The last turning part of a hollow-wrist robot carries the welding torch and lines the wrist for its cable.

Datum: the reducer's output face; z toward the tool.

- Reducer: bore 48.04 mm, 12 mm deep; eight M3 threads on a 54.5 mm circle, the first at 22.5°; a 3 mm dowel at 0° on that circle, 3 mm proud.
- Tool, on a face at z = 12: spigot 62 mm, 6 mm long; six M4 on a 71 mm circle from 30°; a 4 mm dowel on it at 0°.
- Lip seals: one for an 80 mm shaft, z = 3.5 to 8.5, in a ring that ends at z = 9 and has a zero mark at 0°; one for a 48 mm shaft, z = -52.5 to -48.5.
- Between them a sleeve of 49 mm bore spins at 1300 rpm.
- Cable: up to 35 mm.
- Loads: 12 kg, 22 N m tilting, up to 56 N m turning.
- Spatter and splashes. 600 a year.

Both seals, the reducer's bore and the tool's spigot must run true to each other, so flange and tube are turned as one piece. 42CrMo4, quenched and tempered, gives strong M4 threads, but at some 30 HRC it is too soft for seal tracks, which want 45 or more. So both tracks are nitrided to at least 500 HV, with the threads masked, and then ground lightly.

The tube is 48 mm outside, which fits the reducer and the rear seal and clears the spinning sleeve by 0.5 mm. Its 1.5 mm wall leaves 45 mm for the cable. It ends at z = -55, just past the seal.

In front, an 80 mm track carries the other seal, and an 87 mm rim shields its lip with a 1 mm gap to the seal. The 62 mm mouth is 6.5 mm deep. The eight M3 heads are sunk flush with its floor, so the tool's spigot has it all. At about 3.5 kN each, the screws hold 8 × 3500 × 0.15 × 0.027 = 113 N m by friction, twice the 56.

The M4 threads are blind, so no water passes through them. The 3 mm dowel enters a slot cut right through, since the tube bars a cutter from behind. That slot and the eight M3 holes open onto the reducer's face, where bare metal would let splashes creep in behind both lip seals. So this face is degreased and takes a thin film of anaerobic flange sealant whenever the flange is fitted. The film covers it all, as only about 1 mm of face lies between the slot and the tube. Wet, it is slippery, so the axis stands still until it has cured; then it grips at least as well as bare metal, and the 113 N m hold. Tracks and spigot bore are ground, the rest blackened.

CAD program (FreeCAD, mm):

```python
"""Tool flange. z = 0 is the wrist's centre, 88 mm behind the reducer's output face."""

import math
import FreeCAD as App
import Part
from FreeCAD import Vector

X, Z = Vector(1, 0, 0), Vector(0, 0, 1)
PITCH = {2.5: 0.45, 3: 0.5, 4: 0.7, 5: 0.8, 6: 1, 8: 1.25, 10: 1.5, 12: 1.75, 16: 2}  # ISO coarse threads
CLEAR = {2.5: 2.9, 3: 3.4, 4: 4.5, 5: 5.5, 6: 6.6, 8: 9, 10: 11}  # ISO 273 clearance holes
LEAD = 0.5
PLAY = 0.04


def polar(radius, angle):
    return radius * math.cos(math.radians(angle)), radius * math.sin(math.radians(angle))


def ring(z, circle, count, start=0):
    """A bolt circle."""
    return [Vector(*polar(circle / 2, start + 360 * k / count), z) for k in range(count)]


def drilled(at, d, depth, point=0.18):
    """A blind hole, down from at. point: the height of the drill's tip, in diameters."""
    floor = at - Z * depth
    return [Part.makeCylinder(d / 2, depth + 1, floor),
            Part.makeCone(0, d / 2, point * d, floor - Z * (point * d))]


def tapped(at, d, depth):
    """A tapped hole. A blind one is drilled three pitches deeper."""
    pitch = PITCH[d]
    return drilled(at, d - pitch, depth + 3 * pitch) + [Part.makeCylinder(d / 2, depth + 1, at - Z * depth)]


def witness(at, d=3):
    """A zero mark: the dimple that stands at its twin on the seal's ring when the axis is at zero."""
    return drilled(at, d, 1, point=0.3)


HAND = 100
FLANGE_DOWEL = (3, 8, 3)
J6_OUT = (78, 88)
J6_OUT_CIRCLE = 54.5
J6_SEAL = (80, 90, 5)
SEAL_RING = (92, 97, 96)
J6_TUBE = (45, 48, 33)
FLANGE_D, FLANGE_MOUTH, FLANGE_FLOOR, TOOL_CIRCLE = 87, 62, 93.5, 71


def obround(length, width, at):
    u, r = (length - width) / 2, width / 2
    a, b, c, d = [at + Vector(*p, 0) for p in ((u, -r), (u, r), (-u, r), (-u, -r))]
    return Part.Wire([
        Part.Arc(a, at + X * (u + r), b).toShape(),
        Part.LineSegment(b, c).toShape(),
        Part.Arc(c, at - X * (u + r), d).toShape(),
        Part.LineSegment(d, a).toShape(),
    ])


def section(profile):
    """The corners of a turned profile given as (diameter, z) or (diameter, z, chamfer)."""
    places, out = [Vector(p[0] / 2, 0, p[1]) for p in profile], []
    for k, place in enumerate(places):
        if len(profile[k]) > 2:
            for side in (places[k - 1], places[(k + 1) % len(places)]):
                out.append(place + (side - place).normalize() * profile[k][2])
        else:
            out.append(place)
    return out


def turned(profile):
    """That profile revolved about the z axis."""
    points = section(profile)
    face = Part.Face(Part.makePolygon(points + points[:1]))
    return face.revolve(Vector(0, 0, 0), Z, 360)


FLANGE_PROFILE = [
    (J6_TUBE[0], J6_TUBE[2], 0.3),
    (J6_TUBE[1], J6_TUBE[2], 0.8),
    (J6_TUBE[1], J6_OUT[1]),
    (J6_SEAL[0], J6_OUT[1], 1),
    (J6_SEAL[0], SEAL_RING[1] + 0.5),
    (FLANGE_D, SEAL_RING[1] + 0.5),
    (FLANGE_D, HAND, LEAD),
    (FLANGE_MOUTH, HAND, LEAD),
    (FLANGE_MOUTH, FLANGE_FLOOR),
    (J6_TUBE[0], FLANGE_FLOOR, 1),
]  # its tube lines the hollow wrist
flange = turned(FLANGE_PROFILE)
cuts = witness(Vector(FLANGE_D / 2 - 3, 0, HAND), 2)

# the heads leave the whole mouth to the tool's spigot
for at in ring(FLANGE_FLOOR - 3, J6_OUT_CIRCLE, 8, 22.5):
    depth = FLANGE_FLOOR - 3 - J6_OUT[1]
    cuts.append(Part.makeCylinder(CLEAR[3] / 2, depth + 2, at - Z * (depth + 1)))
    cuts.append(Part.makeCylinder(6 / 2, 3, at))

# A dowel's slot. It runs toward the joint's axis, so the pilot centres and the dowel only clocks.
# right through, as the tube bars the cutter from behind; flange sealant on the reducer's face closes it and the screw holes
slot = obround(FLANGE_DOWEL[0] + 1, FLANGE_DOWEL[0] + PLAY, Vector(J6_OUT_CIRCLE / 2, 0, J6_OUT[1] - 0.5))
cuts.append(Part.Face(slot).extrude(Z * (FLANGE_FLOOR - J6_OUT[1] + 1.5)))

# the tool face: 6 x M4 on 71, spigot 62 H7, dowel 4 H7
for at in ring(HAND, TOOL_CIRCLE, 6, 30):
    cuts += tapped(at, 4, 7)
TOOL_DOWEL = (4, 6)  # diameter, depth
cuts += drilled(Vector(TOOL_CIRCLE / 2, 0, HAND), TOOL_DOWEL[0] - 0.2, TOOL_DOWEL[1] + 1)
cuts.append(Part.makeCylinder(TOOL_DOWEL[0] / 2, TOOL_DOWEL[1] + 1, Vector(TOOL_CIRCLE / 2, 0, HAND - TOOL_DOWEL[1])))

result = flange.cut(cuts).removeSplitter()
Part.show(result)
```
